This gear is the last in the brush roller's drive, and it is also the coupling from which the roller is pulled by tilting.

Zero is the outer face of the gear case's floor, with z into the case, away from the roller. A 6800 bearing (10 bore, 5 wide) sits from z −2.7 to 2.3 mm. The mating pinion has 16 teeth of module 0.8, 20° pressure angle and a profile shift of +0.35. It lies 18.4 mm away and spans z 3 to 9. A stop on the case lid stands at z 8.7. The ratio must be 1.875:1.

The roller's plastic drive square is 5.3 mm at its tip, with 0.6° of taper a side, and enters from the bearing's end to z 7.5. Torque is 0.06 N m, with peaks of 0.15, at 1,350 rpm. Annual need: 60,000.

The ratio fixes 30 teeth, and the pinion's shift asks for −0.35 here to keep the centre distance. Acetal runs quietly with little grease and moulds to shape in one piece.

The teeth are 5.5 mm wide, from z 3 to 8.5. At peak they carry 0.15 / 0.012 = 12.5 N, so the root sees about 12.5 / (5.5 × 0.8 × 0.3) = 9.5 MPa. Grooves on both faces leave a 2.2 mm web, which avoids a thick section that would sink.

The hub is pressed into the bearing with 0.06 mm of interference and a shoulder stops on its ring. The lid's stop leaves 0.2 mm of end play.

The through socket is 5.5 mm square. From z 2.5 to the bearing's end it flares by 4° a side, so the roller's square can tilt as it leaves. The inner, straight part carries the torque.

CAD program (build123d, mm):

```python
"""Roller gear. Its square socket flares, so that the roller tilts out."""

import math
from build123d import *

DRAFT = 1.0
PRESS = 0.06
ROLLER_STAGES = ((0.5, 12, 66), (0.8, 16, 30))
SHIFT, BACKLASH = 0.35, 0.2
BEARING_BORE = 10
BEARING_W = 5
BEARING_Z = (-2.7, 14.2)
DRIVE_SQUARE = 5.3


def polar(r, degrees, centre=(0, 0)):
    return centre[0] + r * math.cos(math.radians(degrees)), centre[1] + r * math.sin(math.radians(degrees))


def pads(w, h, *places, r=0):
    with BuildSketch() as outline:
        with Locations(*(places or [(0, 0)])):
            RectangleRounded(w, h, r) if r else Rectangle(w, h)
    return outline.sketch


def poly(points, r=0):
    """A polygon; r is one corner radius for all, or one for each corner."""
    area = sum(a[0] * b[1] - a[1] * b[0] for a, b in zip(points, [*points[1:], points[0]]))
    with BuildSketch() as outline:
        Polygon(*(points if area > 0 else points[::-1]), align=None)
        for point, radius in zip(points, r if isinstance(r, tuple) else [r] * len(points)):
            if radius:
                fillet(outline.vertices().sort_by_distance(point)[0], radius)
    return outline.sketch


def teeth(module, count, shift=0.0, gap_first=False):
    """Involute teeth of 20 degrees. A tooth, or a gap, points along x."""
    pitch, pressure = module * count / 2, math.radians(20)
    base, tip, root = pitch * math.cos(pressure), pitch + module * (1 + shift), pitch - module * (1.25 - shift)
    involute = lambda a: math.tan(a) - a
    thick = (math.pi / 2 + 2 * shift * math.tan(pressure) - BACKLASH / 2) / count + involute(pressure)
    half = lambda r: math.degrees(thick - involute(math.acos(min(base / r, 1))))
    radii, step = (root, (max(root, base) + tip) / 2, tip), 360 / count
    with BuildLine() as tooth:
        ThreePointArc(*(polar(r, -half(r)) for r in radii))
        Line(polar(tip, -half(tip)), polar(tip, half(tip)))
        ThreePointArc(*(polar(r, half(r)) for r in radii[::-1]))
        Line(polar(root, half(root)), polar(root, step - half(root)))
    return Face(Wire([edge.rotate(Axis.Z, step * (k + gap_first / 2)) for k in range(count) for edge in tooth.edges()]))


def drafted(outline, z0, z1, draft=DRAFT, on=Plane.XY):
    """An outline, or a list of them, drawn from z0 to z1, its sides leaning in by the draft."""
    way, solids = on.z_dir * math.copysign(1, z1 - z0), []
    for face in [f for one in (outline if isinstance(outline, list) else [outline]) for f in (on.offset(z0) * one).faces()]:
        solid = Solid.extrude(face, way * abs(z1 - z0))
        if draft:
            sides = [f for f in solid.faces() if abs(f.normal_at().dot(way)) < 0.5]
            solid = solid.draft(sides, Plane(on.offset(z0).origin, z_dir=way), draft)
        solids.append(solid)
    return solids


def turned(profile, r=0, at=(0, 0), on=Plane.XY):
    """The solid of a profile of (radius, height) points."""
    return on * Pos(*at) * Solid.revolve((Plane.XZ * poly(profile, r)).face(), 360, Axis.Z)


def wheel_teeth(stage):
    return teeth(stage[0], stage[2], -SHIFT, gap_first=True)


def web(r0, r1, z0, z1):
    """Grooves on both faces of a gear wheel leave a web of even thickness."""
    depth = (z1 - z0 - 2.2) / 2
    return [turned([(r0, z), (r1, z), (r1 - 0.2, z + way * depth), (r0 + 0.2, z + way * depth)]) for z, way in ((z0, 1), (z1, -1))]


z0, r = BEARING_Z[0], (BEARING_BORE + PRESS) / 2
hub = [(0, z0), (r - 0.3, z0), (r, z0 + 0.3), (r, z0 + BEARING_W), (r + 1, z0 + BEARING_W), (r + 1, 8.5), (0, 8.5)]
with BuildPart() as gear:
    add([*drafted(wheel_teeth(ROLLER_STAGES[1]), 3, 8.5, 0), turned(hub)])
    socket = pads(DRIVE_SQUARE + 0.2, DRIVE_SQUARE + 0.2, r=0.8)
    add(web(r + 1.2, 9, 3, 8.5) + drafted(socket, 2.5, 8.5, 0) + drafted(socket, 2.5, z0, -4), mode=Mode.SUBTRACT)

result = gear.part
```
